- Joins a trunking casing to a cable box and carries the cable's load. 30,000 a year, IP55.
- Datum: the terminal block's front face, and the axis.
- Ahead: casing 45.5 mm square, ending at 6.5 mm, against 6 mm foam to be squeezed by a third. Carrier post at 9 mm, two 3.5 mm screws 12.5 above and below the axis.
- Five copper tails, 2 x 6 mm on edge, pass through 11.25 mm off centre: heights ±12.5 both sides, 0 on the near side. The live ones have shoulders ending at 14.8 mm ahead that need a stop.
- Terminal block: 55.6 mm wide and 40 mm high, one 3.5 mm screw, 8 mm to the far side. In it a cage round each tail, from 4.7 mm behind, clamps a cable core that comes in from the back, 7.6 mm off centre at the tail's height. A thin core must not run on past its cage.
- A sliding cover surrounds everything, 58.1 mm square inside at 37 mm ahead, wider behind. A ring seal, 4.6 mm wide with a 51.1 mm bore, rides here.
- Gland plate: 95.5 mm behind, screws 25 above and below the axis. 150 N acts 126 mm behind, along or down.

The cable's load must reach the casing without touching the tails, so bulkhead, socket and two stays are one moulding in glass-filled polyamide.

Hung downwards, 150 N at 126 mm puts 18.9 N m on the bulkhead, so the stays are set well apart, about 46 mm between centres. They are channels, 24 x 8.5 mm at the root with 3 mm walls, open to the slides, and end in bosses for the plate's screws.

The socket takes 30.5 mm of casing. Eight crush ribs, 0.1 mm tight, grip it near its stiff corners and open towards the mouth.

The flanges are 57.6 mm square and centre the cover within 0.25 mm. Between them a groove 5.2 mm wide and 3 mm deep holds the seal, stretched by 0.5 mm.

Each tail passes through a collar. The live ones reach 12 mm forward, past the foam, to lengthen the surface path to the casing, and their ends stop the bars' shoulders. Behind the bulkhead, collars stand 4.5 mm high.

CAD program (build123d, mm):

```python
"""Body."""

from build123d import *

LENGTH, FLANGE = 244, 75.5
DRAFT = 0.6
WALL = 2.5
RIB = 2
LEAD_IN = 0.8
SLEEVE = 45.5
SHEET = 0.8
SLEEVE_R = 0.8
BAR_T = 2
POLE_PITCH = 7.5
ROW = 12.5
OUTER_Y = 1.5 * POLE_PITCH
BAR_W = 6
SLOT = (BAR_T + 0.2, BAR_W + 0.2)
BOSS, BOSS_L, PILOT_D, CLEAR_D = 7.5, 16, 2.9, 3.8  # for 3.5 tapping screws
BODY_SCREWS_Z, BLOCK_SCREW_Y = (-ROW, ROW), 8
BODY_X, BODY, BODY_R = 108, 57.6, 1.2
BULKHEAD_X, GROOVE_W, GROOVE_DEPTH = 145, 5.2, 3
NECK, NECK_R = BODY - 2 * GROOVE_DEPTH, 4
SOCKET, SOCKET_RIBS, SOCKET_RIB_W, SOCKET_GRIP, SOCKET_LEAD = SLEEVE + 1, 39, 2.6, SLEEVE - 0.1, 14
COLLAR_L, COLLAR = 4.5, (6, 10.8)
LIVE_COLLAR_L = 12  # in the socket, the live bars' collars reach well past the gasket that lies against them
CORE_STOP_T = 3  # a rib behind each cage keeps a thin core from running in beside the collar
PAD_L, WELL_D = 6.5, 7.2  # two pads hold the carrier clear of the gasket, with the screw heads sunk in them
STAY_Z, STAY_W, STAY_T = 20.3, 24, 3
ENTRY_Y = 7.6
ENTRY_D = 5.4
TERMINALS = {"L1": (-1, ROW), "L2": (-1, -ROW), "L3": (1, -ROW), "N": (1, ROW), "PE": (-1, 0)}  # side and height
PLATE_T = 3.5
PLATE_X = LENGTH - PLATE_T
STAY_L = PLATE_X - BULKHEAD_X
PLATE_SCREWS_Z = [side * (BODY - BOSS) / 2 for side in (-1, 1)]


def across(x, y=0, z=0):
    """The plane square to the unit's axis."""
    return Plane((x, y, z), x_dir=(0, 1, 0), z_dir=(1, 0, 0))


def level(x, y=0, z=0):
    return Plane((x, y, z), x_dir=(1, 0, 0), z_dir=(0, 0, 1))


def drafted(plane, w, h, length, r=0, taper=DRAFT, both=False):
    """A block of w x h on a plane that narrows over its length."""
    with BuildPart() as block:
        with BuildSketch(plane):
            RectangleRounded(w, h, r) if r else Rectangle(w, h)
        extrude(amount=length)
        if taper:
            sides = block.faces().sort_by(Axis(plane.origin, plane.z_dir))[1:-1]
            draft(sides, plane, taper if length > 0 else -taper)
        if both:
            mirror(about=plane)
    return block.part


def pilot(x, y=0, z=0):
    """The cored hole for a tapping screw that comes from the back."""
    with BuildPart() as pin:
        with BuildSketch(across(x, y, z)):
            Circle(PILOT_D / 2)
        extrude(amount=1.5 - BOSS_L, taper=DRAFT)
    return pin.part


def wiring_room():
    """The room between the two stays."""
    return drafted(across(0), FLANGE, 2 * STAY_Z, STAY_L, taper=-DRAFT)


def screw_well(z):
    """The room of a body screw's head."""
    with BuildPart() as pin:
        with BuildSketch(across(-PAD_L, 0, z)):
            Circle(WELL_D / 2)
        extrude(amount=PAD_L, taper=-DRAFT)
    return pin.part


def stay():
    """A channel that ties the gland plate to the bulkhead and ends in a screw boss."""
    depth = BODY / 2 - STAY_Z
    with BuildPart() as channel:
        add(drafted(level(STAY_L / 2, 0, STAY_Z), STAY_L + WALL, STAY_W, depth))
        add(drafted(level(STAY_L / 2 - WALL, 0, BODY / 2), STAY_L, STAY_W - 2 * STAY_T, STAY_T - depth, 0.5), mode=Mode.SUBTRACT)
        add(drafted(level(STAY_L, 0, STAY_Z), 2 * BOSS_L, BOSS, depth))
        split(bisect_by=across(STAY_L), keep=Keep.BOTTOM)
        chamfer(channel.edges().group_by(Axis.X)[-1].sort_by(Axis.Z)[-1], LEAD_IN)
    return channel.part


def socket_ribs():
    """Eight crush ribs that grip the sleeve beside its stiff corners; they open toward the mouth to lead it in."""
    tip = BODY_X + LEAD_IN - BULKHEAD_X
    with BuildPart() as ribs:
        for turn in range(0, 360, 90):
            add(drafted(across(-WALL, SOCKET_RIBS / 2), SOCKET_RIB_W, SOCKET + RIB, tip + WALL), rotation=(turn, 0, 0))
        Box(LENGTH, SOCKET_GRIP, SOCKET_GRIP, mode=Mode.SUBTRACT)
        for length, taper in ((SOCKET_LEAD, DRAFT), (RIB, 20)):
            add(drafted(across(tip + length), SOCKET_GRIP, SOCKET_GRIP, -length, taper=-taper), mode=Mode.SUBTRACT)
    return ribs.part


front = BODY_X - BULKHEAD_X
with BuildPart() as body:
    for x, t in ((front, RIB), (front + RIB + GROOVE_W, RIB), (-WALL, WALL)):  # the flanks of the seal groove and the bulkhead guide the cover
        with BuildSketch(across(x)):
            RectangleRounded(BODY, BODY, BODY_R)
        extrude(amount=t)
        chamfer(body.edges().group_by(Axis.X)[-1], LEAD_IN)
    with BuildSketch(Plane.YZ):
        RectangleRounded(NECK, NECK, NECK_R)
    extrude(amount=front)
    add(drafted(across(-WALL), SOCKET, SOCKET, front, SLEEVE_R + SHEET, -DRAFT), mode=Mode.SUBTRACT)
    add(socket_ribs())
    add(stay())
    add(stay(), rotation=(180, 0, 0))
    add(wiring_room(), mode=Mode.SUBTRACT)
    add(drafted(across(0, BLOCK_SCREW_Y), BOSS, BOSS, -BOSS_L, 3))
    add([pilot(0, BLOCK_SCREW_Y), *[pilot(STAY_L, z=z) for z in PLATE_SCREWS_Z]], mode=Mode.SUBTRACT)
    for z in BODY_SCREWS_Z:
        add(drafted(across(-WALL, 0, z), COLLAR[1], COLLAR[1], -PAD_L, 4))
        add(screw_well(z), mode=Mode.SUBTRACT)
        with Locations(across(-PAD_L, 0, z)):
            Hole(CLEAR_D / 2, WALL)
    for name, (side, z) in TERMINALS.items():  # a collar round each tail lengthens the creepage path
        reach = COLLAR_L if name == "PE" else LIVE_COLLAR_L
        for length in (COLLAR_L + WALL / 2, -reach - WALL / 2):
            add(drafted(across(-WALL / 2, side * OUTER_Y, z), *COLLAR, length, 1))
        add(drafted(across(0, side * ENTRY_Y, z), ENTRY_D, CORE_STOP_T, COLLAR_L))
        add(drafted(across(COLLAR_L, side * OUTER_Y, z), *SLOT, -COLLAR_L - WALL - reach, taper=-DRAFT), mode=Mode.SUBTRACT)

result = body.part
```
